- Ends the swing of a robot's upper arm at both limits. One stands on each of two facing cheeks, so 600 a year are needed.
- Datum: the shoulder's axis, x outward along the stop's own radius, y across it.
- Cheek: a flat inner face with an 8 mm dowel at x = 79, standing 12 proud, and M6 clearance holes at (95, 0) and (113, 11).
- Arm plate: 15 thick, turning 2 mm from the cheek's face. Its foot ends at radius 83 and has a notch with its floor at radius 68. At each limit a flank of the notch lies parallel to x, 14 from it.
- Two urethane pads, 14 × 14 × 5, go between stop and flanks, centred at x = 79 and glued to the stop.
- Depth from the cheek: 18 at most, as a crank turns beyond.
- Worst load: 412 N m about the shoulder, taken by one stop alone.
- Oil mist.

The arm's foot ends at radius 83, so a flank presses on its pad only from x = 72 to 82. At the middle of that, 77 mm, 412 N m is 5.35 kN. The dowel sits on the line through the middle of both pads, 2 mm further out, so the blow goes almost straight into it and hardly turns the piece on its screws. Over the 8 mm dowel's 50 mm² that is 106 N/mm² in shear.

The nose is 18 mm wide, which with a 5 mm pad on either flank makes the 14 mm on each side that the notch asks for. It begins at 70 mm, 2 mm clear of the notch's floor. The piece is 15 mm thick, enough to back a 14 mm pad.

Mild steel S235 will do, with the outline left as the laser cuts it, because only the pads touch the arm. The exception is the nose's two flanks: they are ground bright before the pads are glued on, as the oxide skin of the cut would peel off with the glue. The two M6 threads and the reamed dowel hole are cut in one set-up. All three go right through, so the same piece fits either cheek.

CAD program (build123d, mm):

```python
"""Shoulder stop. Its nose, with a pad on each flank, stands in the notch of an arm plate; the dowel takes the blow. x runs out from the shoulder."""

from math import acos, atan2, cos, degrees, hypot, radians, sin
from build123d import *

LEAD_IN = 0.5
CHEEK_DOWEL = (8, 24)
J2_STOP_HOLES = [(95, 0), (113, 11)]
J2_STOP_NOSE, J2_STOP_W, J2_STOP_T, J2_STOP_EYE, J2_STOP_R = 70, 18, 15, 8, 79  # its dowel and its pads' middles are on J2_STOP_R
TOP = (Align.CENTER, Align.CENTER, Align.MAX)


def polar(radius, angle, centre=(0, 0)):
    return centre[0] + radius * cos(radians(angle)), centre[1] + radius * sin(radians(angle))


def belt(centre, radius, other, other_radius):
    """The four points at which two lines touch two circles, counter-clockwise."""
    du, dv = other[0] - centre[0], other[1] - centre[1]
    along, wrap = degrees(atan2(dv, du)), degrees(acos((radius - other_radius) / hypot(du, dv)))
    return [polar(radius, along - wrap, centre), polar(other_radius, along - wrap, other), polar(other_radius, along + wrap, other), polar(radius, along + wrap, centre)]


def on(points, z=0, up=1):
    """Places on a face at height z that looks up (1) or down (-1)."""
    return Locations(*[Location((*point, z), (0 if up > 0 else 180, 0, 0)) for point in points])


def drilled(diameter, depth):
    Cylinder(diameter / 2, depth, align=TOP, mode=Mode.SUBTRACT)


def seat(diameter, depth):
    """A bored or reamed hole with its lead-in."""
    drilled(diameter, depth)
    Cone(diameter / 2 - LEAD_IN, diameter / 2 + LEAD_IN, 2 * LEAD_IN, align=TOP, mode=Mode.SUBTRACT)


root, tail = J2_STOP_HOLES
with BuildPart() as stop:
    with BuildSketch():
        with Locations((J2_STOP_NOSE, 0)):
            Rectangle(root[0] - J2_STOP_NOSE, J2_STOP_W, align=(Align.MIN, Align.CENTER))
        Polygon(*belt(root, J2_STOP_W / 2, tail, J2_STOP_EYE), align=None)
        for centre, radius in ((root, J2_STOP_W / 2), (tail, J2_STOP_EYE)):
            with Locations(centre):
                Circle(radius)
    extrude(amount=J2_STOP_T)
    with on(J2_STOP_HOLES, J2_STOP_T):
        drilled(6, J2_STOP_T)
    with on([(J2_STOP_R, 0)], J2_STOP_T):
        seat(CHEEK_DOWEL[0], J2_STOP_T)

result = stop.part
```
